This piece holds an instrument mast upright on the deck of a seabed crawler. Datum: mast axis at the deck's top face; x left, y aft, z up, mm.

- Mast: tube 31.75 diameter, foot at z 25, cross holes 8.5 along x at z 44 and 137. It arrives with its instruments on and should not have to be lifted high.
- Deck, 6.35 thick: M8 clearance holes at x 0, y −14 and 6, over a bracket with M8 threads. M6 clearance holes at x ±21, y 0, reached from below.
- A tether's M8 eye bolt, 11.4 of thread, on the aft side at z 24: 700 N, aft and up at 45°.
- Worst load on the mast: 250 N sideways at z 958.
- Surf, sand, salt water.
- 20 a year.

The mast is heavy with instruments, so it should go in sideways. The socket is a channel open to the front, milled from 6061-T6 bar, 52 × 56 × 150 mm, then hard anodised.

The channel is 32.05 mm wide, 0.3 more than the tube. Its floor is 14 mm thick, and the M8 heads on it end 3 mm below the mast's foot. Two M8 cross bolts pass a clear hole in one wall and screw into the other, so they draw the walls onto the tube.

250 N at z 958 presses the top of one wall with 250 × 933 / 125 = 1.9 kN, 16 mm from the back wall. Spread over 30 mm of height, that bends the 10 mm wall to about 59 MPa.

At the base the moment is 240 N m. Two M8 screws on the axis and two M6 at x ±21 share it, the hardest worked M6 taking about 3.1 kN. The back wall is 12.1 mm, enough for the eye bolt's thread.

CAD program (CadQuery, mm):

```python
"""Mast socket. A channel that is open to the front; the mast's axis is z."""

import cadquery as cq

SMALL_PORT, LARGE_PORT = 11.11, 15.88  # 7/16-20 and 5/8-18 UNF, for wet-mate bulkhead connectors
THREAD_PITCH = {3: 0.5, 4: 0.7, 5: 0.8, 6: 1, 8: 1.25, 10: 1.5, 12: 1.75, SMALL_PORT: 1.27, LARGE_PORT: 1.41}
CLEAR = {3: 3.4, 4: 4.5, 5: 5.5, 6: 6.6, 8: 9, 10: 11}
DECK_Z = 381
BRACKET_X = 118
MAST_X = BRACKET_X
MAST_Y = 350
MAST_D = 31.75
SOCKET_W, SOCKET_L, SOCKET_H, SOCKET_FLOOR, SOCKET_SCREWS, MAST_PLAY = 52, 56, 150, 14, (-14, 6), 0.3
KNOB_Z, MAST_BOLT_Z = 425, 518
ANCHOR_Z = 405
BOTH = (1, -1)


def tap_drill(size):
    return round(size - THREAD_PITCH[size], 1)


def tapped(body, points, size, depth):
    """Blind threads, with the tap drill two pitches deeper."""
    body = body.pushPoints(points).circle(size / 2).cutBlind(depth)
    return body.pushPoints(points).circle(tap_drill(size) / 2).cutBlind(depth + 2 * THREAD_PITCH[size])


SOCKET_FEET = [(MAST_X + k * 21, MAST_Y) for k in BOTH]

socket = (
    cq.Workplane("YZ")
    .polyline([
        (-SOCKET_L / 2, 0),
        (SOCKET_L / 2, 0),
        (SOCKET_L / 2, SOCKET_H),
        (-SOCKET_L / 2 + 14, SOCKET_H),
        (-SOCKET_L / 2, SOCKET_H - 14),
    ])
    .close()
    .extrude(SOCKET_W / 2, both=True)
)
channel = (
    cq.Workplane("XZ", origin=(0, MAST_D / 2, SOCKET_FLOOR + SOCKET_H / 2))
    .rect(MAST_D + MAST_PLAY, SOCKET_H)
    .extrude(50)
    .edges("|Y")
    .fillet(6.5)
)
socket = socket.cut(channel)

socket = (
    socket.copyWorkplane(cq.Workplane("XY"))
    .pushPoints([(0, y) for y in SOCKET_SCREWS])
    .circle(CLEAR[8] / 2)
    .cutBlind(SOCKET_FLOOR)
)
socket = tapped(socket, [(x - MAST_X, 0) for x, _ in SOCKET_FEET], 6, 12)
socket = (
    socket.copyWorkplane(cq.Workplane("XZ", origin=(0, SOCKET_L / 2, 0)))
    .pushPoints([(0, ANCHOR_Z - DECK_Z)])
    .circle(8 / 2)
    .cutBlind(SOCKET_L / 2)
)

cross_bolts = [(0, z - DECK_Z) for z in (KNOB_Z, MAST_BOLT_Z)]
socket = (
    socket.copyWorkplane(cq.Workplane("YZ"))
    .pushPoints(cross_bolts)
    .circle(CLEAR[8] / 2)
    .cutBlind(SOCKET_W / 2)
    .pushPoints(cross_bolts)
    .circle(8 / 2)
    .cutBlind(-SOCKET_W / 2)
)

result = socket
```
